At the front of a robot's fixed forearm, a reducer turns the wrist. One part must hold the reducer's case to the forearm and keep its grease in.

Measured forward from the forearm's front face:
- forearm: outside Ø238, bore Ø180 × 8 deep, 16 tapped M8 on Ø204, dowel Ø6 at radius 106;
- reducer case: pilot Ø186 from 13 to 27, flange Ø221 from 27 to 47, with 16 through holes on Ø204;
- a Ø55 shaft turns through the middle at up to 2,400 rpm; the forearm behind must stay dry; a seal 55 × 80 × 8 is chosen;
- the rotating drum in front begins at 64, with a Ø203 skirt reaching back to 49.

Torque is 1,100 N m, 2,750 at peak and 5,500 in an emergency stop. Grease must go in and out without dismantling, and the joint's zero must be found with a Ø6 gauge pin. Make 300 a year.

The part is a stepped ring with a web, so I sand-cast it in ductile iron round one core and machine it from both ends.

A 6 mm spigot of Ø179.88 centres it in the forearm. The reducer sits in a Ø186.08 bore with an O-ring step at its mouth. Long M8 screws of class 12.9 pass through reducer and housing into the forearm, so one set clamps both joints: 16 × 30 kN × 0.12 × 0.102 m = 5.9 kN m by friction, above the emergency stop.

The rim round the flange is only about 6 mm thick, since the screws carry the torque. It ends level with the flange at 47 mm. One tab runs on to 62 mm as a sighting mark, 2 mm short of the drum.

The lip seal goes into the spigot's end, against a 3 mm shoulder. Two radial M12 plug holes let grease in and out, and a reamed Ø6 hole takes the gauge.

The part in CadQuery (millimetres):

```python
"""Roll housing. z runs forward along the forearm, whose front face lies at z = 840."""

import math
import cadquery as cq

STOCK = 3  # on machined faces of castings
DRAFT = math.tan(math.radians(1.3))
PLAY = 0.04
SPIGOT_PLAY = 0.12
WIDE = SPIGOT_PLAY - PLAY  # onto a large milled bore that takes a bought unit
LEAD_IN = 0.8
FOREARM_FRONT = 840
FLARE_R = 119
FLARE_SPIGOT = 180
ROLL_HOUSING_FRONT = 887
DRUM_REAR = 904
J4_SEAL = (55, 80, 8)


def turn(*points):
    """A polygon of radius and height, revolved about z."""
    return cq.Workplane("XZ").polyline(points).close().revolve(360, (0, 0), (0, 1))


def drill(d, depth):
    """The room of a drilled hole, from the origin along z."""
    r = d / 2
    return turn((0, 0), (r, 0), (r, depth), (0, depth + r / math.tan(math.radians(59))))


def radial(room, z, angle):
    """Turns the room of a hole inward from the flare's radius."""
    return (
        room.rotate((0, 0, 0), (0, 1, 0), -90)
        .translate((FLARE_R, 0, z))
        .rotate((0, 0, 0), (0, 0, 1), angle)
    )


def plug_hole(angle, drilled):
    """A lubricant passage, shut by an M12 plug with thread sealant."""
    thread = cq.Workplane("XY").circle(12 / 2).extrude(15)
    return radial(drill(10.2, FLARE_R - drilled).union(thread), 850, angle)


def dowel_hole(d):
    """For half of a dowel, three diameters long, that crosses the frame's plane."""
    return drill(d, 1.5 * d + 1)


def gauge_hole(z, angle, depth):
    """A gauge with two pins, set in one such hole of each link, fixes the joint's zero."""
    return radial(drill(6, depth), z, angle)


# two-stage cycloidal reducer with its own main bearings
REDUCER_FLANGE = 221
REDUCER_PILOT = 186
REDUCER_SEAT = 14
CASE_CIRCLE = (204, 16)  # diameter, count
DRIVE_4 = 853  # along the forearm

ROLL_NOSE = FOREARM_FRONT - 6
ROLL_TAB = DRUM_REAR - 2

# outside, with the spigot that enters the forearm
spigot_r = (FLARE_SPIGOT - SPIGOT_PLAY) / 2
cast_r = FLARE_R + 0.1  # at the rear of the casting, before machining
cast_rear = FOREARM_FRONT - STOCK
body = (
    turn(
        (0, ROLL_NOSE),
        (spigot_r - LEAD_IN, ROLL_NOSE),
        (spigot_r, ROLL_NOSE + LEAD_IN),
        (spigot_r, FOREARM_FRONT),
        (cast_r - (FOREARM_FRONT - cast_rear) * DRAFT, FOREARM_FRONT),
        (cast_r - (ROLL_HOUSING_FRONT - cast_rear) * DRAFT, ROLL_HOUSING_FRONT),
        (0, ROLL_HOUSING_FRONT),
    )
    .edges(">Z")
    .fillet(2)
)

# sighting mark
mark_rear = ROLL_HOUSING_FRONT - 5
mark = (
    cq.Workplane("XY", origin=(0, 106.5, mark_rear))
    .placeSketch(
        cq.Sketch().rect(25, 22).vertices().fillet(2),
        cq.Sketch().rect(24, 21).vertices().fillet(2).moved(cq.Location((0, 0, ROLL_TAB - mark_rear))),
    )
    .loft(ruled=True)
)

# seal bore, cored passage and the reducer's seats, from rear to front
seal_r = J4_SEAL[1] / 2
seal_floor = ROLL_NOSE + J4_SEAL[2]
pilot_r = (REDUCER_PILOT + WIDE) / 2
pilot_floor = DRIVE_4 - 1
ring_r = (REDUCER_PILOT + 5) / 2  # squeezes an O-ring of 2 mm cord by a fifth
flange_r = (REDUCER_FLANGE + 3) / 2
seat_z = DRIVE_4 + REDUCER_SEAT
bores = turn(
    (0, ROLL_NOSE),
    (seal_r + LEAD_IN, ROLL_NOSE),
    (seal_r, ROLL_NOSE + LEAD_IN),
    (seal_r, seal_floor),
    (seal_r - STOCK, seal_floor),
    (seal_r - STOCK, seal_floor + 4.5),
    (62 / 2, seal_floor + 4.5),
    (62 / 2, pilot_floor - 1),
    (pilot_r - STOCK, pilot_floor - 1),
    (pilot_r - STOCK, pilot_floor),
    (pilot_r, pilot_floor),
    (pilot_r, seat_z - 1.6),
    (ring_r, seat_z - 1.6),
    (ring_r, seat_z),
    (flange_r, seat_z),
    (flange_r, ROLL_TAB),
    (0, ROLL_TAB),
)

# clearance for the M8 screws through reducer and roll housing
bolt_holes = (
    cq.Workplane("XY", origin=(0, 0, seat_z))
    .polarArray(CASE_CIRCLE[0] / 2, 180 / CASE_CIRCLE[1], 360, CASE_CIRCLE[1])
    .circle(9 / 2)
    .extrude(FOREARM_FRONT - 0.5 - seat_z)
)

result = (
    body.union(mark)
    .cut(bores)
    .cut(bolt_holes)
    .cut(dowel_hole(6).translate((106, 0, FOREARM_FRONT)))
    .cut(gauge_hole(858, -45, 10))
    .cut(plug_hole(-22.5, 60))  # fill
    .cut(plug_hole(-112.5, 60))  # drain
)
```
